Four drone arms, each 6 mm wide, meet at the craft's centre and run out at 45 degrees to its length; this part closes their clamp from below, against a plate above whose edge ends 21 mm out, with one M2 screw through each arm 18.4 mm from the centre. In a hard landing a motor 71.5 mm out is pushed up with 20 N, so the arm tips on the plate's edge and its root presses down at the centre. A USB plug 8.5 mm deep comes up between the two rear arms, centred 14.5 mm behind the centre, and 10,000 craft a year need one each.

The root's push settles the material: 20 × (71.5 − 21) / 21 = 48 N at the centre. Beside the web's windows a leg is 5.1 mm wide, with a section modulus of 1.9 mm³, and 15.3 mm from the screw, so it would see about 380 MPa without help from its neighbours. Phenolic laminate would break there. 7075-T6 yields near 500 MPa, so I rout the part from that sheet and anodise it black.

It is a cross whose legs lie under the arms and end just past the screws. Fillets of 12 mm radius join the legs into a web, which stiffens the middle. On the centreline the web stops 9.4 mm out, and the plug's near side is at 10.2 mm; the corners of a plug 10.6 mm wide clear the web only if they are rounded by about 1 mm, which must be tried.

Four small triangular windows lighten the web. All four quarters are alike, so the brace fits any way round.

The model, in OpenSCAD:

```openscad
// Brace.

$fn = 96;

PLATE_T = 1.5;
M2_CLEAR = 2.2;
STACK_PITCH = 26;  // flight board's square of screws; the arm screws make the same square, turned 45 degrees
SCREW_R = STACK_PITCH / sqrt(2);
BRACE_W = 6.2;
BRACE_WEB_R = 12;
BRACE_WINDOW = [3.6, 7.6];  // apex and base of the four triangles
WINDOW_R = 0.6;

half = BRACE_W / 2;
end = SCREW_R + BRACE_W / 2;
eps = 0.01;

module round_outer(r) {
    offset(r = r) offset(delta = -r) children();
}

module round_inner(r) {
    offset(r = -r) offset(delta = r) children();
}

module triangle(apex, base) {
    half = abs(base - apex);
    round_outer(WINDOW_R)
        polygon([[apex, 0], [base, half], [base, -half]]);
}

module outline() {
    round_outer(half - 0.1)
        round_inner(BRACE_WEB_R)
            union() {
                square([2 * end, BRACE_W], center = true);
                square([BRACE_W, 2 * end], center = true);
            }
}

module brace() {
    difference() {
        linear_extrude(height = PLATE_T)
            difference() {
                rotate(45) outline();
                for (a = [0 : 90 : 270])
                    rotate(a) triangle(BRACE_WINDOW[0], BRACE_WINDOW[1]);
            }
        for (a = [45 : 90 : 315])
            rotate(a) translate([SCREW_R, 0, -eps])
                cylinder(h = PLATE_T + 2 * eps, r = M2_CLEAR / 2);
    }
}

brace();
```
